The spinning top of an outrunner motor on a drone: it joins magnet ring, shaft and propeller. Heights are from the ring's top face, in mm.

The steel ring has a 75 bore and is 78 outside. Twenty-eight magnets, 6 wide and 2 thick, line it with their tops at −4.5, and must end up evenly spaced. The stator is 70 across with its top at −5; its coils reach −2 inside radius 34. The shaft's seat is 10.025 across, and its 13.5 collar stops against the part at +1.5. The propeller's hub, 27 across, sits at +10 and is turned by two 3 × 12 pins at radius 9, which must stand 5.5 proud.

Speed is 8,800 rpm, torque 2.2 N m at peak. The propeller's lift goes into the shaft. Hot coils below need air through the top. 1,600 a year, to be balanced afterwards.

All of the motor's torque passes through this part at 8,800 rpm, so it has to run true. I turn it from 6061-T6, which is light and, being non-magnetic, leaves the flux in the ring. The windows and notches are milled.

A 74.95 mm spigot enters the ring by 6.5 mm, with room for adhesive. Its end has 28 notches, 6.1 mm wide, which space the magnets without a jig. Its 72 mm bore clears the stator by 1 mm a side.

The web is 3.5 mm thick and stays 3.5 mm above the coils. Six windows between 5 mm spokes open it for air. In the middle a cone rises to the propeller's seat, which gives the shaft 8.5 mm of bore.

Each pin carries 2.2 / (2 × 0.009) = 122 N. It is pressed 6.5 mm into a 2.98 mm hole that narrows to 2.8 mm below, so a pin can't drop into the motor.

The model, in build123d:

```python
"""Bell cap. Z = 0 is the spigot's end, 6.5 mm below the ring's top face. The finished bell is balanced to G6.3 with putty in the corner under the web, which is not drawn"""

from build123d import *

FIT = 0.1
LEAD_IN = 0.5
WINDOW_R = 3
BELL_D = 78
RING_BORE = 75
SPIGOT_H, SPIGOT_BORE, CAP_RIM_H, CAP_WEB, CAP_H, CAP_EDGE = 6.5, 72, 11.5, 3.5, 16.5, 1
CAP_WINDOW, CAP_SPOKES, CAP_SPOKE_W, CAP_CONE_D = (16, 35), 6, 5, 31
POLES = 28
MAGNET_W = 6
MAGNET_T = 2
GLUE_GAP = 0.05
COMB_H = 2  # the spigot's fingers space the magnets
SHAFT_D = 10
PIN_R = 9
PINS = [(0, PIN_R), (0, -PIN_R)]
PIN_SEAT_D, PIN_SEAT_L, PIN_DRILL_D = 2.98, 6.5, 2.8
HUB_D = 27
ON_FLOOR = (Align.CENTER, Align.CENTER, Align.MIN)
HANGING = (Align.CENTER, Align.CENTER, Align.MAX)


def holes(points, diameter, depth):
    with Locations(*[(x, y, 0) for x, y in points]):
        Cylinder(diameter / 2, depth, align=ON_FLOOR, mode=Mode.SUBTRACT)


def section(profile):
    """Half a section, as radius and height, to revolve about z."""
    with BuildSketch(Plane.XZ) as sketch:
        Polygon(*profile, align=None)
    return sketch.sketch


def spoke_windows(radii, spokes, width, start):
    with BuildSketch() as sketch:
        Circle(radii[1])
        Circle(radii[0], mode=Mode.SUBTRACT)
        with PolarLocations(radii[1] / 2 + 1, spokes, start):
            Rectangle(radii[1], width, mode=Mode.SUBTRACT)
        fillet(sketch.vertices(), WINDOW_R)
    return sketch.sketch


spigot, web, c = (RING_BORE - GLUE_GAP) / 2, CAP_RIM_H - CAP_WEB, LEAD_IN
with BuildPart() as cap:
    revolve(section([(SPIGOT_BORE / 2, 0), (spigot - c, 0), (spigot, c), (spigot, SPIGOT_H), (BELL_D / 2, SPIGOT_H),
                     (BELL_D / 2, CAP_RIM_H - CAP_EDGE), (BELL_D / 2 - CAP_EDGE, CAP_RIM_H), (CAP_CONE_D / 2, CAP_RIM_H),
                     (HUB_D / 2, CAP_H), (SHAFT_D / 2, CAP_H), (SHAFT_D / 2, web + c), (SHAFT_D / 2 + c, web), (SPIGOT_BORE / 2, web)]))
    extrude(spoke_windows(CAP_WINDOW, CAP_SPOKES, CAP_SPOKE_W, 0), CAP_H, mode=Mode.SUBTRACT)
    with PolarLocations(RING_BORE / 2, POLES):  # a notch for each magnet
        Box(3 * MAGNET_T, MAGNET_W + FIT, COMB_H, align=ON_FLOOR, mode=Mode.SUBTRACT)
    holes(PINS, PIN_DRILL_D, CAP_H)
    with Locations(*[(x, y, CAP_H) for x, y in PINS]):  # the step keeps the pins out of the motor
        Cylinder(PIN_SEAT_D / 2, PIN_SEAT_L, align=HANGING, mode=Mode.SUBTRACT)

result = cap.part
```
